This part keeps walls away from the two 76 mm propellers on one side of a small quadcopter. Measured from a middle post, the propeller axes lie 46 mm fore and aft; two more posts stand 40 mm outboard and 73.9 mm fore and aft, all three being 5 mm thick, tapped M3 and level at the top, and the blade tips sweep from 2 to 5.3 mm above those tops. Two taller 5 mm posts, 52.25 mm inboard and 46 mm fore and aft, pass through it inside split bushings that measure 6.6 mm when fitted, and there it rests on 8.6 mm shoulders 1 mm below the level of the post tops. It must take 55 N pushed inward on a ring, weigh little, and be made 600 times a year.

Two rings with a 79 mm bore run round the blade tips. They are 4.5 mm wide and 5 mm high, and the bore flares by 1.5 mm over the top 3.5 mm as a rounded inlet. The tips sweep within this flare, which leaves them 1.7 mm at their lowest point and over 3 mm at the ring's top. To save mass the ring stops 1.3 mm below the highest point of the tip.

A web 17.4 mm wide joins the rings at the middle post, with windows on both sides of it. Each post top sits in a socket 5.3 mm wide and 1 mm deep, so a bump bears on the post as well as on its countersunk M3 screw. The inboard eyes are bored 7 mm, which leaves room for the spread bushing, and have a 1.75 mm wall.

PLA is stiff, which protects the tip gap, but brittle in a crash. Printed flat, its layers lie in the plane in which a bump bends the ring.

The part in CadQuery (millimetres):

```python
"""Guard. The right guard about its middle post: x outboard, y forward, z up from its underside, 1 mm below the post tops. Turned half round it is the left one."""

from math import atan2, cos, degrees, hypot, radians, sin, sqrt
import cadquery as cq

MOTOR_X, MOTOR_Y = 66, 46
CORNER_X = 106
ARM_ANGLE = degrees(atan2(MOTOR_Y, MOTOR_X))
CORNER_Y = CORNER_X * MOTOR_Y / MOTOR_X
POST_X, POST_Y = 13.75, MOTOR_Y
M3_CLEAR = 3.2
SIDES = (1, -1)
LEAD_IN = 0.3
GUARD_SEAT = 1  # the posts stand in sockets of the guards
GUARD_H, GUARD_BORE_R, GUARD_R, GUARD_CHAMFER = 5, 39.5, 44, 0.4
INLET_W, INLET_H = 1.5, 3.5
WAIST_R, BRIDGE_W, WAIST_TIP, WAIST_TIP_R, WAIST_CORNER_R = 25, 3, 8.7, 2.8, 1.2
GUARD_EAR_R, GUARD_EAR_SPREAD, GUARD_EAR_BLEND = 6.5, 42, 25
TAB_W, TAB_FILLET, EYE_R, EYE_BORE = 8.5, 2.5, 5.25, 7
SINK_D, SEAT_D = 6.2, 5.3  # for DIN 7991 M3 and for a post


def polar(r, angle):
    return cq.Vector(r * cos(radians(angle)), r * sin(radians(angle)))


def ear_root(edge):
    """Whether an upright edge is where an ear meets the ring."""
    at = edge.Center()
    return abs(at.y) > MOTOR_Y and hypot(at.x, abs(at.y) - MOTOR_Y) < GUARD_R + 1


waist_x = sqrt((GUARD_R + WAIST_R) ** 2 - MOTOR_Y ** 2)
waist_in = waist_x - WAIST_R
touch = cq.Vector(waist_x, 0) + cq.Vector(-waist_x, MOTOR_Y).normalized() * WAIST_R
corner, eye_x = cq.Vector(CORNER_X - MOTOR_X, CORNER_Y), POST_X - MOTOR_X
flanks = [corner + polar(GUARD_EAR_R, ARM_ANGLE + s * GUARD_EAR_SPREAD) for s in SIDES]
roots = [p + polar(GUARD_R * 0.6, ARM_ANGLE + s * (GUARD_EAR_SPREAD + 90)) for p, s in zip(flanks, SIDES)]
eyes = [(eye_x, s * POST_Y) for s in SIDES]
posts = [(corner.x, corner.y), (corner.x, -corner.y), (0, 0)]

# one window of the waist, the other is its mirror image
window = (
    cq.Workplane("XY")
    .box(waist_in - WAIST_TIP, 2 * touch.y, GUARD_H, centered=(False, True, False))
    .translate((WAIST_TIP, 0, 0))
    .cut(cq.Workplane("XY").pushPoints([(0, MOTOR_Y), (0, -MOTOR_Y)]).circle(GUARD_R).extrude(GUARD_H))
    .cut(cq.Workplane("XY").center(waist_x, 0).circle(WAIST_R + BRIDGE_W).extrude(GUARD_H))
)
window = window.edges("|Z").edges(">X").fillet(WAIST_CORNER_R)
window = window.edges("|Z").edges("<X").fillet(WAIST_TIP_R)

# outline
part = (
    cq.Workplane("XY")
    .moveTo(touch.x, touch.y)
    .threePointArc((0, MOTOR_Y + GUARD_R), (-touch.x, touch.y))
    .threePointArc((-waist_in, 0), (-touch.x, -touch.y))
    .threePointArc((0, -MOTOR_Y - GUARD_R), (touch.x, -touch.y))
    .threePointArc((waist_in, 0), (touch.x, touch.y))
    .close()
    .extrude(GUARD_H)
)
ear = (
    cq.Workplane("XY")
    .moveTo(flanks[0].x, flanks[0].y)
    .threePointArc(corner + polar(GUARD_EAR_R, ARM_ANGLE), flanks[1])
    .lineTo(roots[1].x, roots[1].y)
    .lineTo(roots[0].x, roots[0].y)
    .close()
    .extrude(GUARD_H)
)
part = part.union(ear).union(ear.mirror("XZ"))
part = part.edges("|Z").filter(ear_root).fillet(GUARD_EAR_BLEND)

tabs = (
    cq.Workplane("XY")
    .pushPoints([((eye_x - GUARD_BORE_R) / 2, y) for _, y in eyes])
    .rect(-eye_x - GUARD_BORE_R, TAB_W)
    .extrude(GUARD_H)
)
part = part.union(tabs).union(cq.Workplane("XY").pushPoints(eyes).circle(EYE_R).extrude(GUARD_H))
part = part.edges("|Z").filter(lambda e: e.Center().x < -GUARD_BORE_R).fillet(TAB_FILLET)

part = part.cut(window).cut(window.mirror("YZ"))
part = part.faces(">Z").edges().chamfer(GUARD_CHAMFER)

# bores with flared inlets
bore = (
    cq.Workplane("XZ")
    .lineTo(GUARD_BORE_R, 0)
    .lineTo(GUARD_BORE_R, GUARD_H - INLET_H)
    .tangentArcPoint((GUARD_BORE_R + INLET_W, GUARD_H), relative=False)
    .lineTo(0, GUARD_H)
    .close()
    .revolve(360, (0, 0, 0), (0, 1, 0))
)
for s in SIDES:
    part = part.cut(bore.translate((0, s * MOTOR_Y, 0)))

# sockets for the posts
seat = (
    cq.Workplane("XZ")
    .polyline([
        (0, 0),
        (SEAT_D / 2 + LEAD_IN, 0),
        (SEAT_D / 2, LEAD_IN),
        (SEAT_D / 2, GUARD_SEAT),
        (0, GUARD_SEAT),
    ])
    .close()
    .revolve(360, (0, 0, 0), (0, 1, 0))
)
for x, y in posts:
    part = part.cut(seat.translate((x, y, 0)))

top = cq.Workplane("XY", origin=(0, 0, GUARD_H))
part = part.copyWorkplane(top).pushPoints(eyes).hole(EYE_BORE)
part = part.copyWorkplane(top).pushPoints(posts).cskHole(M3_CLEAR, SINK_D, 90)

result = part
```
